Please design the plate that closes the front of a power press's base and braces its two side plates under the table. x is measured from the press's middle, z from the floor.

The side plates are 55 thick, with inner faces at x ±305. The feet are 45 high and reach x ±512. The table's bed plate lies on top at z 720 and reaches x ±528. A chute for blanks must come out between the side plates, up to z 400.

A pedal lever, 20 thick and 40 high, passes through at x 425 to 445. It pivots at z 260, 1,200 behind this plate's rear face, lies level at rest and swings down 5.8 degrees. This plate has to stop it at both ends. The foot may press with 500 N, 1,302 from the pivot. The pedal's pad begins 34 in front of the side plates. A lock block, 30 wide and 50 high, sits behind at x 450 to 480, z 235 to 285.

Yearly need: 40.

One flat plate does the bracing and also serves as the pedal's stop. I take 25 mm S235, welded to side plates, feet and bed plate.

Below z 417 it is open between the side plates, 610 wide, for the chute. Above that a band 303 mm deep ties the plates together. The legs spread to x ±512 to stand on the feet, and the top to ±523 under the bed plate; between them the outline narrows to ±429.

The lever's slot is 24 wide, 2 mm more than the lever on each side. At the plate's front face the lever drops 1,225 x tan 5.8° = 124 mm, so the slot runs from z 115 to 280 and its ends are the stops. The lower one takes 500 x 1,302/1,225 = 531 N, little for a 25 mm plate. At least 43 mm of steel stays outside the slot.

The plate is laser-cut, because a flame would leave so narrow a slot rough. The outline's edges are broken by 0.3.

The part in build123d (millimetres):

```python
"""Front plate, lying on its rear face: x is the brief's x, y is the height above the floor (the brief's z), and z points to the press's front."""

import math
from build123d import *

EDGE_BREAK = 0.3  # of edges that a hand meets; on plate and sheet it is ground by hand before painting
PLATE_IN, PLATE_T, WALL_T = 305, 55, 25
PLATE_OUT = PLATE_IN + PLATE_T
FRAME_FRONT = -250
DOUBLER_LOW = 498
FOOT_OUT = 512
FOOT_T = 45
KNEE_Z = 212
WAIST_X = 429
OPENING_TOP = 417
GUSSET_OUT = 523
GUSSET_NOSE = 25
BOSS_L = 65
BED_Z = 720
LEVER_X, LEVER_T, LEVER_H = PLATE_OUT + BOSS_L, 20, 40
PEDAL_PIVOT = (950, 260)
PEDAL_SWING = 5.8
CUT = Mode.SUBTRACT


def outline(points):
    """A polygon; a third number rounds that corner."""
    with BuildSketch(mode=Mode.PRIVATE) as sketch:
        with BuildLine():
            Polyline(*[p[:2] for p in points], close=True)
        make_face()
        for u, v, r in (p for p in points if len(p) > 2):
            fillet(sketch.vertices().sort_by_distance((u, v, 0))[0], r)
    return sketch.sketch


def both_halves(points):
    return [*points, *[(-p[0], *p[1:]) for p in reversed(points)]]


def slab(sketch, z0, z1, place=Location(), mode=Mode.ADD):
    """A sketch or polygon, extruded from z0 to z1 of a place."""
    face = place * Pos(0, 0, z0) * (outline(sketch) if isinstance(sketch, list) else sketch)
    extrude(face, amount=z1 - z0, dir=place.z_axis.direction, mode=mode)


def block(xs, ys, zs, mode=Mode.ADD):
    with Locations(tuple(sum(span) / 2 for span in (xs, ys, zs))):
        Box(*(abs(b - a) for a, b in (xs, ys, zs)), mode=mode)


def break_edges(plate):
    """All round both faces of a cut plate."""
    levels = plate.edges().group_by(Axis.Z)
    chamfer([*levels[0], *levels[-1]], EDGE_BREAK)


reach, swing = PEDAL_PIVOT[0] - FRAME_FRONT + WALL_T, math.radians(PEDAL_SWING)
slot_low = PEDAL_PIVOT[1] - reach * math.tan(swing) - LEVER_H / 2 / math.cos(swing)
with BuildPart() as plate:
    slab(both_halves([(PLATE_IN, OPENING_TOP), (PLATE_IN, FOOT_T), (FOOT_OUT, FOOT_T), (FOOT_OUT, KNEE_Z), (WAIST_X, DOUBLER_LOW), (GUSSET_OUT, BED_Z - GUSSET_NOSE), (GUSSET_OUT, BED_Z)]), 0, WALL_T)
    break_edges(plate)
    block((LEVER_X - 2, LEVER_X + LEVER_T + 2), (slot_low, PEDAL_PIVOT[1] + LEVER_H / 2), (0, WALL_T), CUT)  # its ends stop the pedal

result = plate.part
```
